One removable half of the housing for a five-line air connector; 30,000 a year. Z = 0 is the seam, this half lies below it, and Y runs toward the hoses.

- Lines lie at X = 0, ±8.5 and ±20.5.
- The port body, 51 by 10 mm with round ends, fills Y = -6 to 0. Its O-rings need closing in at Y = -6, around 4.6 mm nozzles.
- Barbs reach to Y = 8, under 7 mm silicone hoses. A 25 N tug on one hose mustn't move it.
- The other half has 4.8 mm posts ending at Z = -3.3, at X = ±14.5, Y = 5.2 and 15.2, for 2.2 × 6.5 screws with heads 4.2 mm wide and 1.8 mm high.
- The socket is 66 mm wide, with 7.1 mm below the seam. Its floor is at Y = -8.2. Air pushes the connector out with 10 N; it must latch behind the rim at Y = 8 and release by hand.
- The other half mirrors this one's grip and latch.

The hoses decide the inside. Three ribs have half-round notches that close on each hose with the other half. The first, 6.4 mm, pinches it behind the barb's crest. The next two, 6 mm, dent the 7 mm hose by 0.5 mm all round and take the tug. The screws stand between the ribs, where the squeezed hoses try to open the seam.

A 2 mm nose with 5.8 mm holes shuts the O-rings in and lets the nozzles pass. Walls are 1.8 mm, and the half is 6.9 mm deep for the socket's 7.1.

Each side carries half of a latch arm, 2.3 mm thick and 3 mm clear of the housing. Its 0.9 mm catch has a ramp for going in and a square face for the rim. The free end stays outside to be squeezed.

Bosses of 7.2 mm take the posts' ends by 0.6 mm, which lines up the halves, and the screw heads sit sunk. The front two bosses are joined to the ribs.

Injection-moulded ABS suits springy arms and ribs in one piece; everything is drafted away from the seam.

CAD program (build123d, mm):

```python
"""Plug cover, the half below the seam: its bosses take the ends of the posts on the other half, the hood. It unscrews, so that a hose can be refitted"""

import math
from build123d import *

WALL = 1.2
DRAFT = 1
BARB_L = 8
BOSS_D = 7.2
POST_D = 4.8
PORTS = {"thumb": -20.5, "index": -8.5, "middle": 0, "ring": 8.5, "little": 20.5}  # the hood's four screws stand in the wide gaps
PLUG_W = 51
PLUG_H = 10
PLUG_T = 6
HOOD_L, HOOD_WALL, HOOD_PLAY, NOSE_T, LEAD_IN = 30, 1.8, 0.1, 2, 1
NOSE_HOLE = 5.8  # keeps the O-ring in, and leaves the body's port alone to guide the nozzle
HOOD_NOSE = -PLUG_T - NOSE_T
HOOD_W, HOOD_H = (size + 2 * (HOOD_PLAY + HOOD_WALL) for size in (PLUG_W, PLUG_H))
HOOD_END = HOOD_NOSE + HOOD_L
CLAMP_RIBS = ((HOOD_PLAY, 1.4, 6.4), (9, 1.2, 6), (HOOD_END - HOOD_WALL, HOOD_WALL, 6))
PLUG_SCREW_X, PLUG_SCREW_ROWS = 14.5, (5.2, 15.2)  # a pair between each two ribs keeps the seam shut against the hoses
PLUG_SCREWS = [(side * PLUG_SCREW_X, y) for y in PLUG_SCREW_ROWS for side in (-1, 1)]
PLUG_SEAT, PLUG_POST, POST_SPIGOT = -4.9, -3.3, 0.6
ARM_W, ARM_T, ARM_L, ARM_GAP, ARM_ROOT = 10, 2.3, 24, 3, 3
CATCH_AT, CATCH_H, CATCH_RAMP = 13, 0.9, 4


def tan(degrees):
    return math.tan(math.radians(degrees))


def turned(*outline):
    with BuildPart() as part:
        with BuildSketch(Plane.XZ):
            Polygon(*outline, align=None)
        revolve(axis=Axis.Z)
    return part.part


def on_ports(*outline):
    """An outline turned about each of the plug's five axes, which lie along Y."""
    return [Pos(x, 0, 0) * Rot(-90, 0, 0) * turned(*outline) for x in PORTS.values()]


def latch_arms():
    inner, root = HOOD_W / 2 + ARM_GAP, HOOD_NOSE + ARM_ROOT
    outer, catch, end, wall = inner + ARM_T, root + CATCH_AT, root + ARM_L, HOOD_W / 2 - 2 * HOOD_WALL
    with BuildPart() as arms:
        with BuildSketch() as side:
            Polygon((wall, HOOD_NOSE), (outer - 1.5 * LEAD_IN, HOOD_NOSE), (outer, HOOD_NOSE + 2 * LEAD_IN), (outer, catch - CATCH_RAMP), (outer + CATCH_H, catch - 0.5),
                    (outer + CATCH_H, catch), (outer, catch), (outer, end), (inner, end), (inner, root), (wall, root), align=None)
            fillet(side.vertices().sort_by_distance((inner, root, 0))[0], 1.2)
            mirror(about=Plane.YZ)
        extrude(amount=ARM_W / 2, taper=DRAFT / 2, both=True)
        with BuildSketch(Plane.YZ):
            with Locations((HOOD_NOSE, 0)):
                Polygon((0, LEAD_IN - ARM_W / 2), (ARM_W, -1.5 * ARM_W + LEAD_IN), (2 * ARM_L, 0), (ARM_W, 1.5 * ARM_W - LEAD_IN), (0, ARM_W / 2 - LEAD_IN), align=None)
        extrude(amount=HOOD_W, both=True, mode=Mode.INTERSECT)
    return arms.part


def hood_rooms():
    """The body's room behind the nose, and one between each two ribs; each narrows away from the seam at z = 0."""
    starts = [-PLUG_T, *(y + thick for y, thick, _ in CLAMP_RIBS)]
    high, lean = PLUG_H, PLUG_H * tan(DRAFT / 2)
    with BuildPart() as rooms:
        with BuildSketch(Plane.XZ.offset(-HOOD_NOSE)):
            SlotOverall(PLUG_W + HOOD_PLAY, PLUG_H + HOOD_PLAY)
        extrude(amount=-HOOD_L)
        with BuildSketch(Plane.YZ):
            for start, (end, *_) in zip(starts, CLAMP_RIBS):
                Polygon((start - lean / 2, 0), (start + lean / 2, -high), (end - lean, -high), (end, 0), (end - lean, high), (start + lean / 2, high), align=None)
        extrude(amount=HOOD_W, both=True, mode=Mode.INTERSECT)
    return rooms.part


def hood_holes():
    """For each line, the nozzle's way through the nose and the hose's through the ribs, with a bell mouth at the rear."""
    r, (first, *_, last) = NOSE_HOLE / 2, (hole / 2 for *_, hole in CLAMP_RIBS)
    return on_ports((0, HOOD_NOSE), (r + LEAD_IN / 2, HOOD_NOSE), (r, HOOD_NOSE + LEAD_IN), (r, -PLUG_T / 2), (first, -PLUG_T / 2), (first, BARB_L / 2), (last, BARB_L / 2),
                    (last, HOOD_END - LEAD_IN / 2), (last + LEAD_IN / 2, HOOD_END), (0, HOOD_END))


def plug_shell(keep):
    """One half of the plug's housing, with its half of each latch arm."""
    with BuildPart() as part:
        with BuildSketch(Plane.XZ.offset(-HOOD_NOSE)):
            SlotOverall(HOOD_W, HOOD_H)
        extrude(amount=-HOOD_L)
        chamfer(part.edges().group_by(Axis.Y)[0], LEAD_IN)
        fillet(part.edges().group_by(Axis.Y)[-1], 0.8)
        add(latch_arms())
        add([hood_rooms(), *hood_holes()], mode=Mode.SUBTRACT)
        split(bisect_by=Plane.XY, keep=keep)
        for y, way in ((HOOD_NOSE, -1), (HOOD_END, 1)):
            split(bisect_by=Plane((0, y - way * 0.01, 0), z_dir=(0, way, tan(DRAFT / 2) * (1 if keep == Keep.TOP else -1))), keep=Keep.BOTTOM)
    return part.part


def cover_seats():
    """The room for each screw's head and shank."""
    return [Pos(x, y, 0) * turned((0, -HOOD_H / 2), (2.35, -HOOD_H / 2), (2.3, PLUG_SEAT), (1.27, PLUG_SEAT), (1.25, PLUG_POST), (0, PLUG_POST)) for x, y in PLUG_SCREWS]


r, boss, floor, top = POST_D / 2, BOSS_D / 2, HOOD_WALL - HOOD_H / 2, PLUG_POST + POST_SPIGOT
with BuildPart() as part:
    add(plug_shell(Keep.BOTTOM))
    # the front bosses are joined to the ribs on both sides
    with BuildSketch(Plane.XY.offset(floor)):
        with Locations(*PLUG_SCREWS[:2]):
            Rectangle(POST_D, BOSS_D + WALL)
            Circle((r + boss) / 2, mode=Mode.SUBTRACT)
    extrude(amount=top - floor, taper=DRAFT)
    with Locations(*PLUG_SCREWS):
        add(turned((0, floor), (boss, floor), (boss - 0.05, top), (r + 0.1, top), (r - 0.07, top - 0.2), (r - 0.08, PLUG_POST), (0, PLUG_POST)))
    add(cover_seats(), mode=Mode.SUBTRACT)

result = part.part
```
